- Holds four leads where they enter a turning robot joint. Beyond it they twist up to 175° each way; before it they must not move at all.
- Leads: Ø2.2, 2.2, 2.0 and 2.4, on the corners of a 3.4 mm square about the joint's axis. The two of 2.2 lie at +y, the 2.4 at −x.
- Seat: a Ø13 bore with a rounded mouth, at the floor of a recess Ø18 and 1.5 mm deep.
- A 1.5 mm metal plate is screwed over the recess. It has a slot 9.6 mm wide, round at the axis and open toward −x.
- The leads are threaded before their plugs go on.
- Some grease and warmth, up to 75 °C.
- 900 a year, in a cheap mould.

Pull, twist and grip are three jobs, and each gets its own feature on one piece of moulded NBR, which bears grease.

- Grip: the body is Ø13.6, so the Ø13 bore squeezes it by 0.6 mm onto the leads. It is 8 mm long, with a 0.8 mm chamfer to start it. The four holes are 0.1 mm under their leads, and at least 1.2 mm of rubber stays between them.
- Pull: a Ø17 head, 1.8 mm thick, lies in the 1.5 mm recess. The plate presses it by 0.3 mm, so it can't slide into the bore.
- Twist: a nose 9.4 mm wide and 2.2 mm long passes through the slot. It is round on one side and square toward −x, so the slot's sides stop it from turning.

The mould has two halves that part at the head, with four core pins for the holes.

The part in build123d (millimetres):

```python
"""Large lead grip. z runs along the joint's axis into the bore, and the recess's floor is at z = -5."""

from types import SimpleNamespace
from build123d import *

SEAM = 3
WALL = 3.5  # cast walls
GUSSET = 2
LEAD = 0.5  # lead-in of pilots and seats
FLANGE_T = 4  # output flange
SPIGOT = 2.5  # its spigot in the neck
TUBE_WALL = 1
GRIP_BOSS_H = 2.5
GRIP_RECESS_DEPTH = 1.5
GRIP_L, GRIP_TIGHT, GRIP_PINCH = 8, 0.6, 0.1  # the grip is so much over the tube's bore, and its holes so much under the leads
GRIP_HEAD, GRIP_HEAD_T, GRIP_NOSE, GRIP_NOSE_L = 17, 1.8, 9.4, 2.2
GRIP_FACE = -SEAM / 2 - SPIGOT - GRIP_BOSS_H
GRIP_FLOOR = GRIP_FACE + GRIP_RECESS_DEPTH
GRIP_END = GRIP_FLOOR - GRIP_HEAD_T - GRIP_NOSE_L
GEAR_FACE = FLANGE_T - SEAM / 2
BULKHEAD_T = 5  # under the gear screws
HEAD_ROOM = 3.5  # for the gear screws' heads
SEAL_W = 4
TUBE_GAP_L = 10
CAM_SEAT = 2
PLATE_T, PLATE_SPIGOT = 6, 2  # rear plate
RING_H = 5
HEAD_GAP, HEAD_T = 0.6, 2.4  # encoder read head
TUBE_BEARING, BEARING_FLANGE = (17, 23, 4), (24.5, 0.8)  # F6703
CARRIER_T = 3
STANDOFF_L = 6
SKIRT = 5.5
RIM_GAP = 1.5


def connector(count, pitch, width, thick, length, grip, back=0, anchors=0):
    """A socket's catalogue sizes. grip: how far its plug stands out; back: how far it reaches behind its pins; anchors: how far they are apart."""
    return SimpleNamespace(pins=[(k - (count - 1) / 2) * pitch for k in range(count)], anchors=(-anchors / 2, anchors / 2),
                           width=width, thick=thick, length=length, grip=grip, back=back)


BUS = connector(2, 5, 10.2, 5.2, 14, 7.7, anchors=11)  # Amass XT30PW-F with XT30U-M
STOP, SIGNAL, TOOL_SUPPLY = (connector(n, 2, 2 * n + 1.9, 4.8, 7.6, 2, back=1.35) for n in (2, 3, 4))  # JST PH S2B, S3B and S4B with PHR
LEADS = RETURN_LEAD, DRIVE_LEAD, STOP_LEAD, SIGNAL_LEAD = [
    SimpleNamespace(d=2.2, finish="black rubber", socket="bus", plug=BUS, pin=BUS.pins[1], corner=(-1, -1), y=5.3),
    SimpleNamespace(d=2.2, finish="red plastic", socket="bus", plug=BUS, pin=BUS.pins[0], corner=(1, -1), y=3),
    SimpleNamespace(d=2, finish="yellow plastic", socket="stop", plug=STOP, pin=0, corner=(-1, 1), y=-2.9),
    SimpleNamespace(d=2.4, finish="blue plastic", socket="signal", plug=SIGNAL, pin=0, corner=(1, 1), y=-5.2)]
LANE = 1.7


def joint_size(**given):
    """The named sizes of one joint, and the levels along z that follow from them."""
    s = SimpleNamespace(**given)
    s.neck_od = s.od - 2
    s.neck_face = s.neck - SEAM / 2
    s.end = s.length - s.cap_h
    s.mouth = s.od - 6
    s.flange_od = s.mouth - 2
    s.cap_thread = s.mouth - 3
    s.inside_gussets = s.od / 2 - WALL - GUSSET - 1
    s.gear_back = GEAR_FACE + s.gear_w
    s.seat = s.gear_back + BULKHEAD_T + HEAD_ROOM
    s.casing_od = s.stator_od + 4
    s.collar_od = s.stator_od + 9.5
    s.plate_pcd = s.stator_od + 5
    s.tie_pcd = s.stator_od + 14
    s.front_bearing_z = s.gear_back + SEAL_W + 2.5
    s.floor = s.front_bearing_z + s.front_bearing[2] + LEAD
    s.stack_z = s.floor + 1 + s.winding
    s.casing_end = s.stack_z + s.stack + s.winding + 1 + PLATE_SPIGOT
    s.rear_bearing_z = s.stack_z + s.stack + 4
    s.plate_top = s.casing_end + PLATE_T
    s.brake_top = s.plate_top + s.brake_h
    s.flats_z = s.plate_top + 3
    s.carrier_z = s.plate_top + s.pillar
    s.carrier_top = s.carrier_z + CARRIER_T
    s.rim_top = s.end - SKIRT - RIM_GAP
    s.ring_z = s.carrier_z - HEAD_T - HEAD_GAP - RING_H
    s.tube_bearing_z = s.carrier_top + BEARING_FLANGE[1] - TUBE_BEARING[2]
    s.tube_end = s.carrier_top + LEAD
    s.board_z = s.carrier_z + STANDOFF_L
    s.brake_seat = s.rear_bearing[0] - 1
    s.flats = s.brake_seat - 1.6
    s.ring_seat = s.rear_bearing[0] - 3
    s.tube_bore = s.tube_od - 2 * TUBE_WALL
    s.snap_z = s.front_bearing_z - s.snap_ring[1] - 0.1
    s.gap_end = s.gear_back - CAM_SEAT + TUBE_GAP_L
    s.plate_bore = s.rear_bearing[1] - 4
    return s


LARGE = joint_size(
    name="Large", od=102, length=148, cap_h=17, cap_edge=2.5, cap_bevel=None, cross=65, neck=58, blend=5,
    neck_t=8, pilot=74, nose=52, pocket=(50, 18), service=(0, 180),
    gear=20, gear_od=90, gear_w=28.5, outer_w=19, outer_pcd=84, outer_n=12, ring_od=70, ring_pcd=62, ring_n=16,
    race=74, teeth=50.8, cam_bore=21, cam_pcd=27, gear_oring=74, output_screw=30,
    stator_od=70, stack=18, winding=5, air_gap=51, rotor_bore=40, shaft_bore=19, tube_od=15,
    front_bearing=(35, 47, 7), rear_bearing=(25, 37, 7), seal_od=42, sleeve=4.5, snap_ring=(34, 1.5, 2.3),
    wave_strip=0.5, wave_free=3,  # the wave washer's thickness and free height
    plate_od=92, tie_length=50, brake_od=56, brake_h=19, brake_pcd=49, brake_screw=25,
    pillar=30, lead=1.8, rated=60, peak=107)  # rated lies under the gear's limit for average torque, 64 N m
DOWN = (Align.CENTER, Align.CENTER, Align.MAX)


def section(*points):
    """Half section in the XZ plane from (r, z) or (r, z, edge): a positive edge is a chamfer, a negative one a radius."""
    with BuildSketch(Plane.XZ) as sketch:
        with BuildLine():
            Polyline(*[p[:2] for p in points], close=True)
        make_face()
        for r, z, edge in (p for p in points if len(p) == 3):
            corner = sketch.vertices().sort_by_distance((r, z, 0))[0]
            chamfer(corner, edge) if edge > 0 else fillet(corner, -edge)
    return sketch.sketch


def bores(places, d, depth):
    with Locations(*places):
        Cylinder(d / 2, depth, align=DOWN, mode=Mode.SUBTRACT)


def tongue(width, length):
    """Round about the axis, and straight toward -x."""
    with BuildSketch() as outline:
        Circle(width / 2)
        Rectangle(length, width, align=(Align.MAX, Align.CENTER))
    return outline.sketch


def lane(lead, spacing):
    """Where a lead lies in the bunch, as an output flange sees it. In mid-travel the housing is half a turn from there, and the leads run straight."""
    return -spacing * lead.corner[0], -spacing * lead.corner[1]


L = LARGE
s = L

body, under, top = (s.tube_bore + GRIP_TIGHT) / 2, GRIP_FLOOR - GRIP_HEAD_T, GRIP_FLOOR + GRIP_L
with BuildPart() as grip:
    revolve(section((0, under), (GRIP_HEAD / 2, under), (GRIP_HEAD / 2, GRIP_FLOOR), (body, GRIP_FLOOR), (body, top, 0.8), (0, top)), Axis.Z)
    with BuildSketch(Plane.XY.offset(under)) as nose:
        add(tongue(GRIP_NOSE, GRIP_NOSE / 2))
        fillet(nose.vertices().group_by(Axis.X)[0], 1)
    extrude(amount=-GRIP_NOSE_L)
    for lead in LEADS:
        bores([Pos(*lane(lead, LANE), top)], lead.d - GRIP_PINCH, top - GRIP_END)

result = grip.part
```
